This block guides a steel blade that takes one lying insert (7.5 mm diameter, 10 mm long) from a vibrating rail and carries it 40 mm to a hose. 60 a year; 40 strokes a minute, dry.

Datum: pocket centre at rest, x along the stroke, y toward the rail, z = 0 on the hard plate below.
- Blade: 10.2 wide, 15.9 high, tip at x = 10. Its tip is slotted from z = 4.8 to 11.2. It stops at x = 50 with 100 N, on an adjustable M5 screw.
- Its fork comes to x = −14.
- Rail: ends at y = 39; groove 8 wide, bottom at z = 4.4. It swings 0.73 mm sideways and 0.5 mm endways.
- At x = 40, z = 8: a 6 mm tube slides in from the rear, and an M12 × 1 outlet, 8.5 mm of thread, screws in at the front.
- An M4 fibre sensor looks down at (0, −4.3).
- Four M4 screws, at (−7, −9), (20, −9), (20, 28) and (49, 22), hold the guide from above, through the hard plate into the plate under it. Two 4 mm dowels, at (8, −9) and (54, 10), stand 8 mm out of the hard plate and locate it.

Jams must be reachable from above, under a screwed lid; its two M4 screws are at (9, 15) and (9, 31).

The guide must hold a close sliding fit and several threads, so I mill it from 7075-T6 and clear anodise it. It is 74 × 52 × 24 mm and stops 2 mm short of the fork and 1 mm short of the rail.

The channel is cut from below, 10.3 × 16 mm, leaving the blade 0.1 mm of play in width and in height; the hard plate closes it. It ends at x = 56, beyond the blade's 50. The stop screw sits at z = 13, because lower down it would meet the slot in the tip.

The inlet is 8 mm wide and flares to 11 mm, more than the 9.5 mm the swinging groove sweeps. Its floor at z = 4 is a 0.4 mm step down. It is open to the top, with two M4 threads for a lid, so a jam can be lifted out.

A 6.2 mm bore steers the tube across the channel into the outlet. The front wall, 8.85 mm thick, holds the outlet's whole thread.

The part in FreeCAD (millimetres):

```python
"""Guide B."""

import FreeCAD as App
import Part
from FreeCAD import Vector

PITCH = {3: 0.5, 4: 0.7, 5: 0.8, 6: 1, 8: 1.25, 10: 1.5, 12: 1.75}  # ISO 261, coarse
CLEAR = {3: 3.4, 4: 4.5, 5: 5.5, 6: 6.6, 8: 9, 10: 11, 12: 13.5}  # ISO 273, medium
COUNTERBORE = {4: 8, 5: 10, 6: 11, 8: 15}
DOWEL_SLIP = 4.03
INSERT_L = 10
STROKE = 40
GUIDE_X, GUIDE_Y, GUIDE_H, GUIDE_CORNER = (-12, 62), (-14, 38), 24, 17
CHANNEL_W = INSERT_L + 0.3
CHANNEL_H = 16
CHANNEL_END = 56
INLET_W, INLET_MOUTH, INLET_FLARE = 8, 11, 12  # the mouth takes the rail's swing of 0.7 each way, and is longer than an insert
INLET_FLOOR, INLET_END = 4, 5  # each inlet opens into its channel over the full height
LID_SCREWS = [(9, 15), (9, 31)]
SIGHT_Y = -4.3
STOP_SCREW_Z = 13
GUIDE_SCREWS, GUIDE_DOWELS = [(-7, -9), (20, -9), (20, 28), (49, 22)], [(8, -9), (54, 10)]
NOZZLE_GUIDE = 6.2
UP, DOWN, LEFT, FRONT, BACK = Vector(0, 0, 1), Vector(0, 0, -1), Vector(-1, 0, 0), Vector(0, -1, 0), Vector(0, 1, 0)


def on(z, points):
    return [(x, y, z) for x, y in points]


def bore(d, depth, way, points):
    return [Part.makeCylinder(d / 2, depth, Vector(*p), way) for p in points]


def tapped(size, depth, way, points):
    """A blind thread; its core hole runs three pitches deeper."""
    pitch = PITCH[size]
    core = bore(round(size - pitch + 0.001, 1), depth + 3 * pitch, way, points)
    return core + bore(size, depth, way, points)


def counterbored(size, depth, way, points):
    return bore(CLEAR[size], depth, way, points) + bore(COUNTERBORE[size], size + 0.5, way, points)


def guide_plan():
    (left, right), (front, back) = GUIDE_X, GUIDE_Y
    points = [(left, front), (right, front), (right, back - GUIDE_CORNER), (right - GUIDE_CORNER, back), (left, back), (left, front)]
    return Part.Face(Part.makePolygon([Vector(*p) for p in on(0, points)]))


def channel_plan():
    """Open at the left, with a round end at x = CHANNEL_END."""
    left, r = GUIDE_X[0], CHANNEL_W / 2
    x = CHANNEL_END - r
    sides = Part.makePolygon([Vector(x, r, 0), Vector(left, r, 0), Vector(left, -r, 0), Vector(x, -r, 0)])
    end = Part.Arc(Vector(x, -r, 0), Vector(CHANNEL_END, 0, 0), Vector(x, r, 0)).toShape()
    return Part.Face(Part.Wire(sides.Edges + [end]))


def inlet_plan(end, z):
    """A flared mouth at the rail, a straight, and a round end about y = end."""
    half, mouth = INLET_W / 2, GUIDE_Y[1]
    edge = [(half, end), (half, mouth - INLET_FLARE), (INLET_MOUTH / 2, mouth), (INLET_MOUTH / 2, mouth + INLET_W)]
    points = edge + [(-x, y) for x, y in edge[::-1]]
    sides = Part.makePolygon([Vector(*p) for p in on(z, points)])
    arc = Part.Arc(Vector(-half, end, z), Vector(0, end - half, z), Vector(half, end, z)).toShape()
    return Part.Face(Part.Wire(sides.Edges + [arc]))


middle = CHANNEL_H / 2
body = guide_plan().extrude(UP * GUIDE_H)

cuts = [channel_plan().extrude(UP * CHANNEL_H)]  # the shuttle's channel
cuts += counterbored(4, GUIDE_H, DOWN, on(GUIDE_H, GUIDE_SCREWS))
cuts += bore(DOWEL_SLIP, GUIDE_H, UP, on(0, GUIDE_DOWELS))
cuts += bore(4, GUIDE_H - CHANNEL_H, DOWN, [(0, SIGHT_Y, GUIDE_H)])  # fibre sensor over the pocket
cuts += bore(5, GUIDE_X[1] - CHANNEL_END + 2, LEFT, [(GUIDE_X[1], 0, STOP_SCREW_Z)])  # stop screw
cuts.append(inlet_plan(INLET_END, INLET_FLOOR).extrude(UP * GUIDE_H))
cuts += tapped(4, 8, DOWN, on(GUIDE_H, LID_SCREWS))
cuts += bore(NOZZLE_GUIDE, GUIDE_Y[1], FRONT, [(STROKE, GUIDE_Y[1], middle)])
cuts += bore(12, -GUIDE_Y[0], BACK, [(STROKE, GUIDE_Y[0], middle)])  # M12 x 1 for the hose outlet

for tool in cuts:
    body = body.cut(tool)

result = body.removeSplitter()
Part.show(result)
```
